Design the cap that closes each end of a porcelain fuse barrel, holds about 6 MPa of arc pressure and passes 5 A to a contact sleeve pressed over it. From the barrel's end face inward, the seat is 23.16 mm across for 22.8 mm, then slopes at 45° to a 22 mm groove that runs on to 27.8 mm; the seat's outer edge has a 1 mm chamfer, and the barrel's mouth is chamfered from 18 mm down to a 14 mm bore. The sleeve has a bore of 24.18 ± 0.03 mm, a flat floor and a 1.39 mm inside corner, and spring clips squeeze it. Two upright tabs, each 4 by 0.3 mm and 7.6 mm over both, come out through the end, are folded outward to 14.5 mm and welded; a 0.3 mm disc covers them, and sand is poured in past them. Guides beside the tabs end 0.9 mm inside the barrel and must be stopped here. We need 60,000 a year.

Copper suits both the current and the deep draw: three stages with an anneal, then piercing and trimming. It stays bare for glue and spot welds.

The outside is sized to 24.28 ± 0.03 mm, 0.04 to 0.16 mm tight in the sleeve. A 0.46 mm wall then leaves 0.1 mm a side for epoxy on the seat. The cap is 26 mm long, so about 21 mm of straight wall backs the sleeve under the clip. After fitting, the rim is rolled into the groove, where it locks the cap without touching the sleeve.

The end is dished by 0.7 mm, which takes tabs and disc with 0.1 mm to spare, so the sleeve seats on the rim around them. The dish's underside also stops the guides, with 0.2 mm of play. The 9 mm hole clears the tabs' corners, 8.6 mm across, and leaves the space between them open for sand. Its outer corner of 1.5 mm clears the sleeve's.

CAD program (CadQuery, mm):

```python
"""Inner cap as fitted, its rim rolled. Z runs inward from its outer end, 0.46 mm outside the barrel's end face."""

import math

import cadquery as cq

LENGTH = 142
FERRULE_D = 25.4
FERRULE_T = 0.61  # stock gauge
TIGHT = 0.1  # on diameter
BOND = 0.1  # between each cap and its ceramic seat, a side
CAP_L, CAP_T, CAP_R = 26, 0.46, 1.5
DISH_D, DISH_DEPTH, FILL_HOLE_D = 15.5, 0.7, 9
STEP_R = 0.7  # in the middle of the wall, at the dish and at the rolled rim
CAP_D, CAP_END = FERRULE_D - 2 * FERRULE_T + TIGHT, LENGTH / 2 - FERRULE_T
KEY_D = 22
KEY_END = 46.5

length = CAP_L

half, dish = CAP_T / 2, DISH_D / 2
wall, rim, flank = CAP_D / 2 - half, KEY_D / 2 + half, CAP_END - KEY_END + BOND
bend = flank - (wall - rim)
floor = half + DISH_DEPTH

# Each step turns 45 degrees: its arc starts and ends this far from the corner
run = STEP_R * math.tan(math.radians(22.5))
slant = run / math.sqrt(2)

# The middle of the wall, closed inside the fill hole and above the mouth
inside, above = FILL_HOLE_D / 4, length + CAP_T
middle = (
    cq.Workplane("XZ")
    .moveTo(inside, floor)
    .lineTo(dish - run, floor)
    .tangentArcPoint((dish + slant, floor - slant), relative=False)
    .lineTo(dish + DISH_DEPTH - slant, half + slant)
    .tangentArcPoint((dish + DISH_DEPTH + run, half), relative=False)
    .lineTo(wall - (CAP_R - half), half)
    .tangentArcPoint((wall, CAP_R), relative=False)
    .lineTo(wall, bend - run)
    .tangentArcPoint((wall - slant, bend + slant), relative=False)
    .lineTo(rim + slant, flank - slant)
    .tangentArcPoint((rim, flank + run), relative=False)
    .lineTo(rim, above)
    .lineTo(inside, above)
    .close()
    .val()
)

cap = (
    cq.Workplane("XZ")
    .newObject(middle.offset2D(half) + middle.offset2D(-half))
    .toPending()
    .revolve(360, (0, 0, 0), (0, 1, 0))
)

# Open the mouth and pierce the fill hole
cap = cap.cut(
    cq.Workplane("XY", origin=(0, 0, length)).circle(CAP_D).extrude(2 * CAP_T)
)
cap = cap.cut(cq.Workplane("XY").circle(FILL_HOLE_D / 2).extrude(length + CAP_T))

result = cap
```
